A swivelling load frame on our scaffold lift has to be stopped and latched when it is swung in. One lug on the fixed part does both.

Use the latch's axis as datum, with x to the right and y to the rear. The fixed part is a galvanised steel tube, 30 mm deep, whose flat top carries the lug. Its left end is at x = -7, and it spans y = 27 to 57. The latch is a bought spring plunger, M16 x 1.5 with 8 mm of thread; its pin comes out 8 mm below that thread. It drops into the frame's top beam, which passes 3 mm under the lug. A 16 mm stop pin stands down from the lug at x = -30, y = 28, and the beam's rear face comes to rest against it.

A hard shove on the basket puts 1.2 kN on either pin, on the stop pin about 23 mm below the lug. Everything stands in the rain. 100 a year.

Thickness comes from the plunger. With 8 mm plate its whole thread engages and its pin still reaches 5 mm into the beam; thicker plate would eat into that reach.

The outline is a 72 x 75 mm rectangle with 6 mm corners. It overlaps the tube's top by 35 x 30 mm, enough to weld around, and its rear edge is flush with the tube. The M16 hole keeps 10 mm of metal to the front edge. The stop pin's hole is 16.2 mm, so the pin slips in for welding.

The stop load twists the lug where it leaves the tube's end: 1,200 N x 27 mm to mid-plate is 32 Nm. Counting only the 30 mm of width that lie over the tube, that is 32,400 / (0.28 x 30 x 8²) = 60 MPa of shear, so it needs no rib.

S355 welds to the steel tube and can be galvanised with it. The plate is laser-cut, then drilled for the thread, which is tapped after galvanising because zinc would clog it.

CAD program (OpenSCAD, mm):

```openscad
// Latch lug. The origin is the lift's, not the latch's: the latch's axis stands at x = -158, y = -212, and z = 0 is the lug's underside, on the tube's top.

$fn = 96;

PLUNGER_THREAD = 16;
BEAM = [40, 40, 2, 3];
PIVOT = [194, -212];
LUG_T = 8;
HEAD_LATCH_X = -158;
STOP_PIN_D = 16;
SHUT_STOP = [-188, PIVOT[1] + (BEAM[1] + STOP_PIN_D) / 2];

eps = 0.01;

module rounded(u0, u1, v0, v1, radius) {
    translate([u0 + radius, v0 + radius])
        offset(r = radius)
            square([u1 - u0 - 2 * radius, v1 - v0 - 2 * radius]);
}

module hole(d, spot, depth) {
    translate([spot[0], spot[1], -eps])
        cylinder(d = d, h = depth + 2 * eps);
}

difference() {
    linear_extrude(LUG_T)
        rounded(-202, -130, -230, -155, 6);
    hole(STOP_PIN_D + 0.2, SHUT_STOP, LUG_T);
    hole(PLUNGER_THREAD, [HEAD_LATCH_X, PIVOT[1]], LUG_T);
}
```
